This housing keeps a rescue boat's control board dry, even if the hull below it floods. It hangs in a foredeck opening of 76 x 196 mm with 12 mm corners; round that is a step of 89 x 209 mm, 2.5 mm deep. A separate lid presses a soft gasket on housing and deck alike, from 2 to 16.5 mm outside a 74 x 194 mm line. The board, 62 x 120 x 1.6 mm, is held by 2.9 x 9.5 mm tapping screws at (±26, ±33) from the opening's centre; its plugs stand 11 mm high and need 20 mm above them for wires. Panel sockets leave downwards: M8 at (±22.5, 80), (±7.5, ±68) and (-22.5, -80), M5 at (22.5, -80), and a 6.35 mm aerial socket at (0, -83). Salt air and sun; 300 a year.

A tub with its only large opening at the top suits injection moulding, with the core forming the bosses and the socket holes. PC-ABS is tough enough for nuts to be tightened on a thin floor.

The body is 74 x 194 mm, 1 mm clear of the opening all round, with 2 mm walls and 1.5° of draft. A flange 7 mm wide and 2.5 mm thick fills the step, so its top is level with the deck and one gasket bridges both; 5 mm of the gasket lies on the flange.

The depth adds up from below: 2 mm of floor, 9 mm bosses, the board, 11 mm of plug and 24 mm for wires make 48 mm. A screw reaches 7.9 mm into its boss, which has a 2.3 mm pilot hole. The M8 sockets get 8.2 mm holes, the M5 one 5.2 and the aerial 6.5. All of them lie beyond the board's ends, so each nut and plug can be reached.

The model, in FreeCAD:

```python
"""Control box. A tub that hangs in the foredeck by its flange; the bow panel is its lid."""

import math

import FreeCAD as App
import Part
from FreeCAD import Vector

SIDES = (1, -1)  # port, starboard
OPENING_R = 12
BOX_L = 74
BOX_W = 194
BOX_DEEP = 48
BOX_WALL = 2
BOX_DRAFT = 1.5
BOX_FLANGE = 7
BOX_FLANGE_T = 2.5
BOX_FILLET = 1
COAX_AT = (0, -83)
BOARD_SCREWS = [(i * 26, j * 33) for i in SIDES for j in SIDES]
BOSS_D, BOSS_H, BOSS_PILOT = 6, 9, 2.3
PLUGS = {"supply": (6, 1, -18.5), "port drive": (3, 1, -3), "switch": (2, 1, 8), "heater": (4, 1, 20), "contactor": (2, -1, -22), "starboard drive": (3, -1, -11), "beacon": (4, -1, 2), "leak": (6, -1, 18.5)}
BULKHEADS = {use: (15 * along, end * (62 + 12 * abs(along))) for (use, (_, end, _)), along in zip(PLUGS.items(), (-1.5, -0.5, 0.5, 1.5) * 2)}
CODINGS = {"supply": (8, 4, "A"), "port drive": (8, 6, "A"), "switch": (8, 3, "A"), "heater": (8, 4, "D"), "contactor": (8, 4, "P"), "starboard drive": (8, 8, "A"), "beacon": (8, 5, "B"), "leak": (5, 3, "A")}
BOX_HOLES = [*((p, CODINGS[use][0] + 0.2) for use, p in BULKHEADS.items()), (COAX_AT, 6.5)]


def round_box(out):
    """Length, width and corner radius of a line that far outside the control box's tub."""
    return BOX_L + 2 * out, BOX_W + 2 * out, OPENING_R + out


def outline(out, z):
    """Closed wire of the round box at height z."""
    length, width, r = round_box(out)
    x, y = length / 2, width / 2
    up = Vector(0, 0, 1)
    return Part.Wire([
        Part.makeLine(Vector(x, r - y, z), Vector(x, y - r, z)),
        Part.makeCircle(r, Vector(x - r, y - r, z), up, 0, 90),
        Part.makeLine(Vector(x - r, y, z), Vector(r - x, y, z)),
        Part.makeCircle(r, Vector(r - x, y - r, z), up, 90, 180),
        Part.makeLine(Vector(-x, y - r, z), Vector(-x, r - y, z)),
        Part.makeCircle(r, Vector(r - x, r - y, z), up, 180, 270),
        Part.makeLine(Vector(r - x, -y, z), Vector(x - r, -y, z)),
        Part.makeCircle(r, Vector(x - r, r - y, z), up, 270, 360),
    ])


def drafted(out, depth):
    """Solid from z = 0 down to that depth, narrowing by the draft."""
    inset = depth * math.tan(math.radians(BOX_DRAFT))
    return Part.makeLoft([outline(out, 0), outline(out - inset, -depth)], True, True)


def edges_at(shape, z):
    """Edges that lie at height z."""
    return [e for e in shape.Edges if all(abs(v.Z - z) < 1e-4 for v in e.Vertexes)
            and abs(e.CenterOfMass.z - z) < 1e-4]


floor = BOX_WALL - BOX_DEEP

box = drafted(BOX_FLANGE, BOX_FLANGE_T).fuse(drafted(0, BOX_DEEP)).removeSplitter()
shoulder = [e for e in edges_at(box, -BOX_FLANGE_T)
            if all(abs(v.X) < BOX_L / 2 and abs(v.Y) < BOX_W / 2 for v in e.Vertexes)]
box = box.makeFillet(BOX_FILLET / 2, shoulder)
box = box.makeFillet(BOX_WALL + BOX_FILLET, edges_at(box, -BOX_DEEP))

box = box.cut(drafted(-BOX_WALL, -floor))
box = box.makeFillet(BOX_FILLET, edges_at(box, floor))

bosses = [Part.makeCone(BOSS_D / 2, BOSS_D / 2 - 0.15, BOSS_H, Vector(x, y, floor)) for x, y in BOARD_SCREWS]
box = box.multiFuse(bosses).removeSplitter()
boss_feet = [e for e in edges_at(box, floor)
             if isinstance(e.Curve, Part.Circle) and abs(e.Curve.Radius - BOSS_D / 2) < 1e-4]
box = box.makeFillet(BOX_FILLET, boss_feet)

for x, y in BOARD_SCREWS:
    box = box.cut(Part.makeCylinder(BOSS_PILOT / 2, BOSS_H, Vector(x, y, floor)))
for (x, y), d in BOX_HOLES:
    box = box.cut(Part.makeCylinder(d / 2, BOX_WALL, Vector(x, y, -BOX_DEEP)))

result = box
Part.show(result)
```
